The lid closes a robot vacuum's dust container, which the owner opens every few days. Datum: body centre on the floor; x right, y forward.

The container's rim is at height 67.3, 193.7 mm wide, with its front at y −44.5 and a rear arc of 163.5 mm radius. Foam, 2 mm thick, goes between and should be squeezed to about 1.4. It must also seal across a filter whose top is level with the rim, x −66.5 to −52.5.

To hold on to, the container has two lugs in front at x ±56, 8 mm wide, undersides at 55.7, standing out 0.8; and two windows in the rear wall at x ±21.5, 8.6 mm wide, upper edge at 65.8. A latch collar, 21 mm wide, rises through the lid's plane behind y −152. An inner wall, 1.5 mm thick and level with the rim, runs round collar and windows at x ±30 and y −148; the foam follows it and leaves them outside.

Stay below 71 and behind y −41; from x −62.2 to the left, an air duct stands at y −41.8. In the robot the container has 0.4 mm of play to each side. The container is tipped and shaken, and the fan draws 2 kPa. 100,000 a year.

Toes at the rear and hooks in front let the owner close the lid in one swing and open it with a pull. The plate is 1.8 mm thick and lies at 68.7, which leaves the foam its 1.4 mm.

A lip reaches 4.2 mm down from the plate, the last 2.8 mm inside the rim. Its lower part is bevelled by 24°, so it finds its way in while the lid is still tilted. It is cut away over the filter and round the latch.

The hooks are 8 mm wide, 13 mm long and 1.7 mm thick at the root. To pass a lug they bend by 0.7 mm: 1.5 × 1.7 × 0.7 / 13.5² = 1 % strain, which ABS bears again and again. The barbs' backs slope, so a firm pull frees them.

Each hook hangs from a tab 12 mm wide. As drawn, the left tab's outer end, at x −62, passes the duct's corner with only 0.2 mm to spare, less than the container's play of 0.4 mm: pushed in off-centre, the container can stop 0.3 mm short of home, and the latch may not catch. That tab's outer front corner must be bevelled by 1.5 mm before the mould is cut.

The mould forms each barb through a small window in the lid. These cut 0.6 mm into the foam's seat, which is 1.8 mm wide, and the rest seals. A slide forms the toes.

The model, in CadQuery:

```python
"""Bin lid. Its toes go into the rear wall; then it is swung down, led by its bevelled lip, until the hooks catch and squeeze the gasket."""

import math
import cadquery as cq

WALL = 2.0
DRAFT = 0.6
SHUT_OFF = 3  # lean of an opening's edge along which the mould's halves shut on each other
HOOK_W, HOOK_RAMP = 8, 0.5
BODY_R = 164  # the container's rear arc, at its floor
BOX_X = 97.3
BOX_Y = -44
TANK_TOP, BIN_RIM, LID_Z, BOX_TOP = 24, 67.3, 68.7, 70.5
FILTER_X = (-66.5, -54.5, -52.5)
LATCH_Y = (-160.5, -149.5)
BARB_DEPTH = 6.3
LID_HOOK_X, LID_HOOK_L, LID_TOE_X, LID_LIP, WELL_X = (-56, 56), 13, (-21.5, 21.5), 4.2, 29


def lean(height, draft=DRAFT):
    return height * math.tan(math.radians(draft))


def level(z):
    return cq.Workplane("XY", origin=(0, 0, z))


def rect(z, x0, x1, y0, y1):
    return level(z).moveTo((x0 + x1) / 2, (y0 + y1) / 2).rect(x1 - x0, y1 - y0)


def snap_hook(length, width=HOOK_W, ramp=HOOK_RAMP):
    """A spring arm that stands on z = 0, with a barb toward -y; the barb's back slopes, so that a pull frees it: about 13 N."""
    barb = length + ramp
    profile = [(0.2, 0), (1.9, 0), (1.3, barb + 3), (0.3, barb + 3), (-0.8, barb + 0.4), (-0.8, barb), (0, length - 0.07)]
    sides = rect(0, -width / 2, width / 2, -3, 4).extrude(barb + 4, taper=SHUT_OFF)
    return cq.Workplane("YZ").polyline(profile).close().extrude(width, both=True).intersect(sides)


BIN_WALL = 2.4  # at the floor; it thins toward the rim


def box_outline(inset=0.0, half=BOX_X, corner=0.8):
    y0, y1 = -170, BOX_Y - inset
    return (
        cq.Sketch()
        .circle(BODY_R - inset)
        .push([(0, (y0 + y1) / 2)])
        .rect(2 * (half - inset), y1 - y0, mode="i")
        .reset()
        .vertices()
        .fillet(max(3 - inset, corner))
    )


def bin_inset(z):
    """How far the bin's inside lies within its outline at the height z."""
    return BIN_WALL - lean(z - TANK_TOP)


TOE_TOP = BIN_RIM - 1.5

LID_INSET = lean(BIN_RIM - TANK_TOP)
LIP_INSET = bin_inset(BIN_RIM) + 0.3
LIP_T = 1.6

foot = LID_Z - LID_LIP

# The bevelled lip, open at the latch's wells and at the filter
lip_outline = box_outline(LIP_INSET, corner=2)
lid = (
    level(LID_Z).placeSketch(lip_outline).extrude(-2)
    .union(level(LID_Z - 2).placeSketch(lip_outline).extrude(foot - (LID_Z - 2), taper=24))
    .cut(level(foot).placeSketch(box_outline(LIP_INSET + LIP_T)).extrude(LID_LIP, taper=DRAFT))
    .cut(rect(foot, -WELL_X - 3.5, WELL_X + 3.5, -170, LATCH_Y[1] + 0.6 + 3.5).extrude(LID_LIP, taper=DRAFT))
    .cut(rect(foot, FILTER_X[0] - 3.5, FILTER_X[2] + 3.5, -170, 0).extrude(LID_LIP, taper=DRAFT))
)

# The plate, with a tab over each hook and a notch for the latch's barb
lid = lid.union(level(LID_Z).placeSketch(box_outline(LID_INSET)).extrude(BOX_TOP - LID_Z))
for x in LID_HOOK_X:
    lid = lid.union(rect(LID_Z, x - 6, x + 6, BOX_Y - 3, BOX_Y + 2.45).extrude(BOX_TOP - LID_Z))
lid = lid.cut(rect(LID_Z, -11.5, 11.5, -170, LATCH_Y[0] + BARB_DEPTH + 2.2 + 1).extrude(BOX_TOP - LID_Z))

# The toes: drafted legs with straight tips that reach outward
toe_places = [(x, -160) for x in LID_TOE_X]
leg_r, leg_lean = BODY_R - LIP_INSET, lean(LID_LIP, 1)
legs = (
    cq.Workplane("XZ")
    .polyline([
        (leg_r - WALL, LID_Z),
        (leg_r, LID_Z),
        (leg_r - leg_lean, foot),
        (leg_r - WALL + leg_lean, foot),
    ])
    .close()
    .revolve(360, (0, 0, 0), (0, 1, 0))
    .intersect(level(LID_Z).pushPoints(toe_places).rect(HOOK_W, 20).extrude(-LID_LIP, taper=1))
)
tip_height = TOE_TOP - 0.03 - foot
tips = (
    level(foot)
    .circle(BODY_R - LID_INSET - 0.1)
    .circle(BODY_R - LIP_INSET - 1)
    .extrude(tip_height)
    .intersect(level(foot).pushPoints(toe_places).rect(HOOK_W - 0.2, 19.8).extrude(tip_height))
)
lid = lid.union(legs).union(tips)

# The hooks, each with the opening through which the mould forms its barb
hook_y = BOX_Y + 0.55
window_front = -0.85 - lean(LID_HOOK_L + HOOK_RAMP, SHUT_OFF)
hook = snap_hook(LID_HOOK_L).rotate((0, 0, 0), (0, 1, 0), 180)
for x in LID_HOOK_X:
    window = rect(LID_Z, x - HOOK_W / 2, x + HOOK_W / 2, hook_y + window_front, hook_y + 0.2).extrude(4)
    lid = lid.cut(window).union(hook.translate((x, hook_y, LID_Z)))

result = lid
```
